- Closes a turning roll's gearmotor to fingers and spatter, roofs its control cabinet, and gives the hand control a place to lie.
- Datum: x outward from the driven wheel's axis, y rearward from the frame's middle, z from the floor.
- Bracket plates: top edges at z = 422, with M5 threads at x = 0 and 172.5, y = ±87.
- Cabinet support: top at z = 543, with M5 threads at x = 431.5, y = ±40.
- Tyre: 300 mm diameter, axis at z = 312, from y = −40 to 60. No finger may be drawn in beside it.
- Gearmotor: up to x = 383, z = 403, and from y = −236 to 161.
- Cabinet: x = 462.5 to 664 with its handles, y = ±200, top at z = 526.
- An M16 eyebolt passes through at x = 156.5, y = −5.
- Load: 100 N on the outer edge.
- 150 a year.

Two heights have to be covered, 422 mm over the gearing and 543 mm over the cabinet. One 3 mm S235 sheet does both: a top, a riser at x = 415 and a shelf out to x = 681.5, past the cabinet's handles. It is laser-cut; shelf and riser are bent first, then the skirts. Reliefs at the corners let the bends run out.

The skirts stand at y = −262 and 226 and hang to z = 138, clear of the gearmotor on both sides. The rear one stops short of the cabinet.

A notch, open toward the frame's middle, stands 5 mm off the tyre's sides and tread, too near for a finger. An 18 mm hole passes the eyebolt, and six 6.6 mm holes take the M5 screws with some play.

With 100 N on its edge, 250 mm from the screws, the shelf sees 25,000 / (488 × 3² / 6) = 34 MPa, averaged over its width. Its outer corners are rounded to 5 mm.

CAD program (build123d, mm):

```python
"""Cover. One sheet: two skirts, the top, the riser and the shelf.

Here x starts at the frame's middle and points the other way: the brief's x is DRIVE_X - x. y and z are as in the brief.
"""

from math import sqrt
from build123d import *

RAIL_TOP = 125
BOLT_HOLE = 18
SPACING = 1027
PLATE_T, PLATE_GAP = 12, 162
PLATE_OUT = PLATE_GAP / 2 + PLATE_T
BASE_TOP = RAIL_TOP + PLATE_T
AXLE_RISE = 175  # above the base
AXLE_Z = BASE_TOP + AXLE_RISE
WHEEL_D = 300
WHEEL_WIDTH = 100
DRIVE_X, DRIVE_Y = -SPACING / 2, 10  # the driven wheel stands back to make room for its gear
DRIVE_RISE = 110
DRIVE_TOP = AXLE_Z + DRIVE_RISE
LIFT_X = -670
LIFT_Y = -5
COVER_T, COVER_BEND = 3, 3
COVER_END, COVER_FRONT, COVER_BACK, COVER_HEM = -500, -262, 226, 138
COVER_TOP = DRIVE_TOP + COVER_T
REAR_SKIRT_X = -875  # the rear skirt stops short of the cabinet
RISER_X, SHELF_END, SHELF_TOP, SHELF_CORNER = -929, -1195, 546, 5
NIP_GAP = 5  # the notch stands so far off the tread and the tyre's sides, too near for a finger
NOTCH_X = DRIVE_X - round(sqrt((WHEEL_D / 2 + NIP_GAP) ** 2 - DRIVE_RISE ** 2))
NOTCH_FRONT, NOTCH_BACK = [DRIVE_Y + side * (WHEEL_WIDTH / 2 + NIP_GAP) for side in (-1, 1)]
COVER_SCREW_XS, COVER_SCREW_Y = (DRIVE_X, -686), PLATE_OUT - PLATE_T / 2
POST_Y = 40
SHELF_SCREW_X = -945
CLEAR = {3: 3.4, 4: 4.5, 5: 5.5, 6: 6.6, 8: 9, 10: 11, 12: 13.5, 16: 17}


def sheet_section(plane, thickness, radius, *points):
    """The section of a bent sheet, from the corners of its middle line."""
    with BuildSketch(plane) as section:
        with BuildLine():
            FilletPolyline(*points, radius=radius + thickness / 2)
        trace(line_width=thickness)
    return section.sketch


COVER_SCREWS = [(x, y, COVER_TOP) for x in COVER_SCREW_XS for y in (-COVER_SCREW_Y, COVER_SCREW_Y)] + [(SHELF_SCREW_X, y, SHELF_TOP) for y in (-POST_Y, POST_Y)]

mid, turn = COVER_T / 2, COVER_T + COVER_BEND
top, fold = COVER_TOP - mid, RISER_X + turn
with BuildPart() as cover:
    extrude(sheet_section(Plane.XZ.offset(-COVER_FRONT), COVER_T, COVER_BEND,
                          (fold + 10, top), (RISER_X + mid, top), (RISER_X + mid, SHELF_TOP - mid), (SHELF_END, SHELF_TOP - mid)),
            amount=COVER_BACK - COVER_FRONT, dir=(0, 1, 0))
    fillet(cover.edges().filter_by(Axis.Z).group_by(Axis.X)[0], SHELF_CORNER)
    with Locations((fold, COVER_FRONT, COVER_TOP), (fold, COVER_BACK, COVER_TOP)):  # corner reliefs
        Box(30, 2 * (turn + COVER_T), 2 * turn, mode=Mode.SUBTRACT)
    extrude(sheet_section(Plane.YZ.offset(fold), COVER_T, COVER_BEND,
                          (COVER_FRONT + mid, COVER_HEM), (COVER_FRONT + mid, top), (COVER_BACK - mid, top), (COVER_BACK - mid, COVER_HEM)),
            amount=COVER_END - fold, dir=(1, 0, 0))
    with Locations((REAR_SKIRT_X, COVER_BACK - turn - COVER_T, COVER_TOP)):
        Box(REAR_SKIRT_X - fold, turn + COVER_T, COVER_TOP - COVER_HEM, align=(Align.MAX, Align.MIN, Align.MAX), mode=Mode.SUBTRACT)
    with Locations((NOTCH_X, NOTCH_FRONT, DRIVE_TOP)):
        Box(COVER_END - NOTCH_X, NOTCH_BACK - NOTCH_FRONT, COVER_T, align=Align.MIN, mode=Mode.SUBTRACT)
    with Locations(*COVER_SCREWS):
        Hole(CLEAR[6] / 2, COVER_T)
    with Locations((LIFT_X, LIFT_Y, COVER_TOP)):
        Hole(BOLT_HOLE / 2, COVER_T)

result = cover.part
```
